A small bedside table with a drawer needs a rear wall, which also ties its top to its bottom. The space for it is 275 mm wide between the sides and 102 mm high between the bottom and the top. From the middle of that width, the top has two blind holes for connecting pins and the bottom two clearance holes for 4 x 35 mm wood screws, all at 65 mm to each side and 7.5 mm in from the table's rear face. The bottom is 15 mm thick. The rear face stands against an upholstered headboard, and the inside is hidden by the drawer. Customers build the table at home with a screwdriver. Up to 100 N may rest on the top. One is used a bed, 1,000 a year.

Painted MDF 15 mm thick centres the edge bores on the 7.5 mm line, and the panel fills the opening at 275 x 102 mm.

The top joint must close at home without screws showing on the table top, so it uses cam locks. Two 8 mm bores enter the upper edge 24 mm deep, for standard 24 mm pins. Each meets a 15 mm cam bore centred 24 mm below that edge. The cam bores are 12.5 mm deep and open on the inside, where the drawer hides them. The 2.5 mm left behind keeps the rear face whole.

The lower edge has two 2.8 mm pilots, 22 mm deep. A 35 mm screw through the 15 mm bottom reaches 20 mm into the edge, and the pilot keeps it from splitting the board.

The model, in FreeCAD:

```python
"""Plain back."""

import FreeCAD as App
import Part
from FreeCAD import Vector

TABLE_W = 305
TABLE_H = 132
PANEL = 15
ROOM_W, ROOM_H = TABLE_W - 2 * PANEL, TABLE_H - 2 * PANEL
BACK_PINS = (-65, 65)
CAM_DROP = 24
CAM_D = 15


def case_wall(length, pins):
    """Side or back; its inner face looks to +z. Bores for cams, pins and screws"""
    wall = Part.makeBox(length, ROOM_H, PANEL, Vector(-length / 2, 0, -PANEL / 2))
    bores = []
    for x in pins:
        # cams, from the inner face
        bores.append(
            Part.makeCylinder(
                CAM_D / 2, 12.5, Vector(x, ROOM_H - CAM_DROP, PANEL / 2), Vector(0, 0, -1)
            )
        )
        # pins, down from the top edge
        bores.append(
            Part.makeCylinder(8 / 2, CAM_DROP, Vector(x, ROOM_H, 0), Vector(0, -1, 0))
        )
        # screws, up from the bottom edge
        bores.append(Part.makeCylinder(2.8 / 2, 22, Vector(x, 0, 0), Vector(0, 1, 0)))
    return wall.cut(bores)


result = case_wall(ROOM_W, BACK_PINS)
Part.show(result)
```
